Users inject into a closed culture vessel with a needle, through a rubber disc. Design the piece that carries the disc on the lid.

Heights start at the lid's top face. The lid is 10 mm thick, with an M18 x 1.5 through thread. Round it is a recess 22 mm across and 1.2 mm deep, holding an O-ring of 1.5 mm cord that your part must press down fully. The disc is silicone, 17.5 mm across and 3 mm thick. A knurled cap, 27 mm outside, clamps it: M22 x 1 for the first 6 mm from the cap's lower edge, then 21 mm bore up to a flat clamping face at 8 mm, with a 13 mm opening.

Vessel pressure reaches 0.5 bar and the needle pushes with 4 N. It is autoclaved at 121 °C and tightened in the lid with a spanner. 300 a year.

Two threads, two seals and a clear way for the needle make this a turned part. It is 316L, for steam and culture vapour, and polished.

Below, an M18 x 1.5 spigot fills the lid's 10 mm, with a relief under the shoulder so that the thread can't stop it short. The 25 mm shoulder covers the 22 mm recess and squeezes the 1.5 mm cord to 1.2 mm, or 20%.

On top, an 18 mm seat is 2.5 mm deep. The 3 mm disc stands 0.5 mm proud, and the cap squeezes it 17% before meeting the metal rim, so nobody can crush it. The M22 x 1 thread ends below a 20.4 mm rim that fits inside the cap's 21 mm bore.

A 12 mm bore gives the needle room to slant. Spanner flats, 22 mm across, start 2 mm above the shoulder, which leaves a full ring over the O-ring.

The part in build123d (millimetres):

```python
"""Septum holder."""

from build123d import *

PLATE_T = 10
SEPTUM_FLATS = (22, 2, 17.5)
CUT = Mode.SUBTRACT


def block(xs, ys, zs, mode=Mode.ADD):
    with Locations(tuple(sum(span) / 2 for span in (xs, ys, zs))):
        Box(*[abs(b - a) for a, b in (xs, ys, zs)], mode=mode)


def turned(*profile, mode=Mode.ADD):
    """Revolves (diameter, z) corners, closed along the axis."""
    with BuildSketch(Plane.XZ, mode=Mode.PRIVATE) as half:
        Polygon((0, profile[0][1]), *[(d / 2, z) for d, z in profile], (0, profile[-1][1]), align=None)
    revolve(half.sketch, Axis.Z, mode=mode)


def spanner_flats(across, z0, z1):
    for s in (-1, 1):
        block((-across, across), (s * across / 2, s * across), (z0, z1), CUT)


def spigot(d=18, pitch=1.5):
    """The corners of a port thread with its chamfer and relief."""
    root = round(d - 1.4 * pitch, 1)
    return [(root, -PLATE_T), (d, 1 - PLATE_T), (d, -3), (root, -3), (root, 0)]


SEPTUM_Z = 15

with BuildPart() as holder:
    turned(*spigot(), (25, 0), (25, 8), (20.4, 8), (20.4, 10), (22, 10), (22, 14.4), (20.4, 15.2), (20.4, 17.5))
    turned((12, -PLATE_T), (12, SEPTUM_Z), (18, SEPTUM_Z), (18, 17.5), mode=CUT)
    spanner_flats(*SEPTUM_FLATS)

result = holder.part
```
